The upper left side of a driverless truck needs a cover over its electrics. Axes: x from the truck's centre plane (left negative), y back from the nose, z up from the floor, in mm.

- Below: the skirt's top edge at z 335.
- Above: a shelf at z 1232, which reaches out to x -138.
- Behind: a steel wall at y 355, and on it a flange with captive M6 nuts at y 325 and z 400, 750 and 1080. Its face is 418.5 from the centre plane there and tapers inward by 3° toward the nose.
- In front: a frame with its face at y 7 and M6 nuts at (x -150, z 420) and (x -204, z 750).
- A centre cover laps over the inner edge by at least 30. Its back is upright at y 3 up to z 810, then curves rearward at radius 480. Over the two front nuts it is raised forward by 8, which clears the screw heads. Its edge runs from x -160 at z 338 to x -313 at z 1185.
- A console reaches out to x -186. Below z 1183 it passes inside, between the covers; above that it laps over the front of their tops.
- Stay within x -425.
- 5 to 40 °C, occasional knocks, removed for service.
- 300 a year.

A shell nearly 900 mm tall, at 300 a year, is too large for an injection mould to pay. One raised tool and ABS sheet suit it, and the plastic springs back from knocks. The model shows the shell 4 mm thick throughout, but forming stretches it: about 300 mm of sheet has to make 300 mm of front and 350 mm of side. Sheet of 6 mm leaves about 4 mm on the front, the most that the centre cover has room for, and then only about 1.7 mm on the side. The tool shapes the inside, so the shell still meets the flange and the frame. The first ones must be measured, and knocked on the side, before more are made.

The flange's 3° taper becomes the draft of the side, so the formed sheet lifts off the tool. The face follows the centre cover's back, upright to z 810 and then on a 480 mm arc. The side edge is rounded to 45 mm and the crown to 70, which spares the sheet from thinning at sharp corners.

The inner edge is routed 37 to 53 mm inside the centre cover's edge, so the lap hides the cut. Above z 1185 the top runs on inward to x -100, where the console and the shelf hide its end. The lower edge leaves 3 mm to the skirt, and the top ends at z 1228, under the shelf.

Five holes of 7.5 mm take M6 screws. Over the 680 mm between the outer side holes, ABS moves about 1.0 mm against steel for 20 K, which the holes allow.

The model, in CadQuery:

```python
"""Left hood."""

import math
import cadquery as cq

HALF_WIDTH = 425
SEAM_Z = 335
COVER_T = 4
HOOD_FRONT, HOOD_REAR, HOOD_TOP, HOOD_X, HOOD_INNER_X = 3, 354, 1228, 424, 100
HOOD_LOW = SEAM_Z + 3
BROW_Z, BROW_R, CROWN_R, SHOULDER_R, HOOD_DRAFT = 810, 480, 70, 45, 3
HOOD_LAP, HOOD_OPENING_TOP = 38, 1185
HOOD_SIDE_HOLES = [(325, z) for z in (400, 750, 1080)]
HOOD_FRONT_HOLES = [(150, 420), (204, 750)]
PANEL_LOW = 224
PANEL_HALF = 142
PANEL_TAPER = 0.162
PANEL_DRAFT = 5
CONSOLE_REAR = 240
HOOD_HOLE_D = 7.5


def sin(angle):
    return math.sin(math.radians(angle))


def cos(angle):
    return math.cos(math.radians(angle))


def tan(angle):
    return math.tan(math.radians(angle))


def both_sides(points):
    """The points of the right half, then their mirror images on the way back."""
    return [*points, *[(-p[0], *p[1:]) for p in reversed(points)]]


def brow_y(z):
    """How far back the hood's face lies at a height."""
    return HOOD_FRONT + BROW_R - math.sqrt(BROW_R**2 - max(z - BROW_Z, 0) ** 2)


def panel_edge(z):
    """Half the width of the centre panel at a height."""
    return PANEL_HALF + PANEL_TAPER * (z - PANEL_LOW) + tan(PANEL_DRAFT) * (brow_y(z) - HOOD_FRONT)


def drafted(size, y, inset=0):
    """Where a drafted face lies at a depth y, given its place at the rear of the hood."""
    return size + (y - HOOD_REAR) * tan(HOOD_DRAFT) - inset / cos(HOOD_DRAFT)


def hood_flank():
    """The hood's drafted side, with y and z as its axes."""
    return cq.Plane(
        origin=(drafted(HOOD_X, 0), 0, 0),
        xDir=(sin(HOOD_DRAFT), cos(HOOD_DRAFT), 0),
        normal=(cos(HOOD_DRAFT), -sin(HOOD_DRAFT), 0),
    )


def on_arc(centre, radius, angle):
    """A point of an arc in the side view; the angle rises from the nose."""
    return (centre[0] - radius * cos(angle), centre[1] + radius * sin(angle))


def brow_profile(x, inset, low, rear):
    """Side view of the hood: upright, then one arc backward, rounded into the roof."""
    brow = (HOOD_FRONT + BROW_R, BROW_Z)
    brow_r, crown_r = BROW_R - inset, CROWN_R - inset
    roof_angle = 90 - HOOD_DRAFT
    roof_height = (drafted(HOOD_TOP, brow[0]) - BROW_Z) * cos(HOOD_DRAFT)
    crown_angle = roof_angle - math.degrees(math.acos((roof_height - CROWN_R) / (BROW_R - CROWN_R)))
    crown = on_arc(brow, BROW_R - CROWN_R, crown_angle)
    return (
        cq.Workplane("YZ", origin=(x, 0, 0))
        .moveTo(rear, low)
        .lineTo(rear, drafted(HOOD_TOP, rear, inset))
        .lineTo(*on_arc(crown, crown_r, roof_angle))
        .threePointArc(
            on_arc(crown, crown_r, (roof_angle + crown_angle) / 2),
            on_arc(brow, brow_r, crown_angle),
        )
        .threePointArc(on_arc(brow, brow_r, crown_angle / 2), on_arc(brow, brow_r, 0))
        .lineTo(brow[0] - brow_r, low)
        .close()
    )


def hood_body(inset=0, past=0):
    """The right half of the hood as a solid; with an inset, the room inside it."""
    beyond_flank = (
        cq.Workplane("XY")
        .polyline([
            (drafted(HOOD_X, 0, inset), 0),
            (2 * HALF_WIDTH, 0),
            (2 * HALF_WIDTH, BROW_R),
            (drafted(HOOD_X, BROW_R, inset), BROW_R),
        ])
        .close()
        .extrude(2 * HOOD_TOP)
    )
    return (
        brow_profile(HOOD_INNER_X - past, inset, HOOD_LOW - past, HOOD_REAR + past)
        .extrude(HALF_WIDTH)
        .cut(beyond_flank)
        .faces(">X")
        .edges()
        .filter(lambda e: e.Center().y < HOOD_REAR - 1 and e.Center().z > HOOD_LOW + 1)
        .fillet(SHOULDER_R - inset)
    )


def hood_opening():
    """What the centre panel and the console cover."""
    low, top = [panel_edge(z) - HOOD_LAP for z in (PANEL_LOW, HOOD_OPENING_TOP)]
    return (
        cq.Workplane("XZ")
        .polyline(both_sides([(low, PANEL_LOW), (top - 15, HOOD_OPENING_TOP)]))
        .close()
        .extrude(-CONSOLE_REAR)
        .edges("|Y and >Z")
        .fillet(20)
    )


def hood_shell():
    side_holes = (
        cq.Workplane(hood_flank())
        .pushPoints(HOOD_SIDE_HOLES)
        .circle(HOOD_HOLE_D / 2)
        .extrude(-COVER_T)
    )
    front_holes = (
        cq.Workplane("XZ", origin=(0, HOOD_FRONT, 0))
        .pushPoints(HOOD_FRONT_HOLES)
        .circle(HOOD_HOLE_D / 2)
        .extrude(-COVER_T)
    )
    return (
        hood_body()
        .cut(hood_body(COVER_T, 5))
        .cut(hood_opening())
        .cut(side_holes)
        .cut(front_holes)
    )


result = hood_shell().mirror("YZ")
```
